Fixed iron core of a spring-applied, electrically released brake on a motor shaft.
- Datum: the pole face, with the coil's lead at 0 degrees. Angles run anticlockwise as seen from the motor bell.
- Steel armature: 47 mm across, pulled in over a 0.15 mm gap.
- Coil: 34.8 mm outside, 23.2 mm inside, 15 mm long. Its terminal block, 6.6 mm wide, runs outward to 22.2 mm radius.
- Motor bell: flat face 20 mm behind the pole face, with a 17 mm centring hole.
- Three M3 screws pass through to the bell, on a 41.5 mm circle at 90, 210 and 330 degrees.
- Three springs, 4 mm across, push the armature from the same circle, midway between the screws. Each must be 10.95 mm long with the brake shut.
- Shaft: 8.5 mm, turning. Surrounding case: 48 mm bore.
- Load: 55 N from the springs; about 150 N of magnetic pull.
- 5,000 a year.

The core must carry flux round a ring coil, and its pocket opens one way. That suits a part pressed and sintered from steel, then turned where it locates.

The coil pocket runs from 23 to 35 mm diameter and is 16 mm deep, leaving a 4 mm back. The inner pole, from the 9.5 mm bore out to 23 mm, has 345 mm² of face. A gap 7 mm wide through the outer pole lets the terminal block out.

The outside is 47.5 mm, 0.25 mm clear of the case all round. A pilot 16.95 mm across and 1.2 mm long centres the body in the bell. The bore clears the shaft by 0.5 mm a side.

Spring pockets 4.4 mm across and 10.8 mm deep, plus the 0.15 mm gap, give the 10.95 mm spring length. They leave only 0.8 mm of wall to the outside, the thinnest place, so they are drilled after sintering, as are the 3.4 mm screw holes.

CAD program (FreeCAD, mm):

```python
"""Magnet body. The pole face lies at z = 0, and the motor bell toward +Z."""

import FreeCAD as App
import Part
from FreeCAD import Vector
from math import cos, radians, sin, tan

JIG_POINT = 118  # drills of the drill press
LEAD_IN = 0.5  # chamfer on seats, spigots and shaft ends
EDGE = 0.3  # broken edge
SPIGOT_PLAY = 0.05
CLEAR_M3 = 3.4
FRONT_BELL_HOLE = 17
MAGNET_L, MAGNET_D, MAGNET_BORE, MAGNET_PILOT_L = 20, 47.5, 9.5, 1.2
POCKET_IN, POCKET_OUT, POCKET_DEPTH, WIRE_WAY_W = 23, 35, 16, 7
BRAKE_PCD = 41.5
POST_ANGLE = 90
SPRING_ANGLE = 30
SPRING_POCKET = (4.4, 10.8)  # diameter, depth


def polar(r, angle):
    return Vector(r * cos(radians(angle)), r * sin(radians(angle)), 0)


def bolt_circle(d, count, start):
    return [polar(d / 2, start + k * 360 / count) for k in range(count)]


BRAKE_POSTS = bolt_circle(BRAKE_PCD, 3, POST_ANGLE)
BRAKE_SPRINGS = bolt_circle(BRAKE_PCD, 3, SPRING_ANGLE)
MAGNET_HOLES = [(p, (CLEAR_M3, MAGNET_L + 0.5)) for p in BRAKE_POSTS] + [(p, SPRING_POCKET) for p in BRAKE_SPRINGS]


def magnet_body_outline():
    """The (diameter, z) points of the turned body."""
    end, pilot = MAGNET_L + MAGNET_PILOT_L, FRONT_BELL_HOLE - SPIGOT_PLAY
    return [
        (MAGNET_BORE, 0),
        (MAGNET_D - 2 * EDGE, 0),
        (MAGNET_D, EDGE),
        (MAGNET_D, MAGNET_L - LEAD_IN),
        (MAGNET_D - 2 * LEAD_IN, MAGNET_L),
        (pilot, MAGNET_L),
        (pilot, end - EDGE),
        (pilot - 2 * EDGE, end),
        (MAGNET_BORE, end),
    ]


def turned(outline):
    points = [Vector(d / 2, 0, z) for d, z in outline]
    section = Part.Face(Part.makePolygon(points + points[:1]))
    return section.revolve(Vector(0, 0, 0), Vector(0, 0, 1), 360)


def drill_point(d, angle=JIG_POINT):
    return d / 2 / tan(radians(angle / 2))


def drilled(holes):
    """The room that the drill takes out."""
    tools = []
    for mouth, (d, depth) in holes:
        tool = turned([(0, 0), (d, 0), (d, depth), (0, depth + drill_point(d))])
        tools.append(tool.translated(mouth))
    return tools


def coil_pocket():
    pocket = Part.makeCylinder(POCKET_OUT / 2, POCKET_DEPTH)
    wire_way = Part.makeBox(POCKET_OUT / 2, WIRE_WAY_W, POCKET_DEPTH, Vector(POCKET_OUT / 4, -WIRE_WAY_W / 2, 0))
    core = Part.makeCylinder(POCKET_IN / 2, POCKET_DEPTH)
    return pocket.fuse(wire_way).removeSplitter().cut(core)


magnet = turned(magnet_body_outline())
magnet = magnet.cut(coil_pocket())
for tool in drilled(MAGNET_HOLES):
    magnet = magnet.cut(tool)

result = magnet.removeSplitter()
Part.show(result)
```
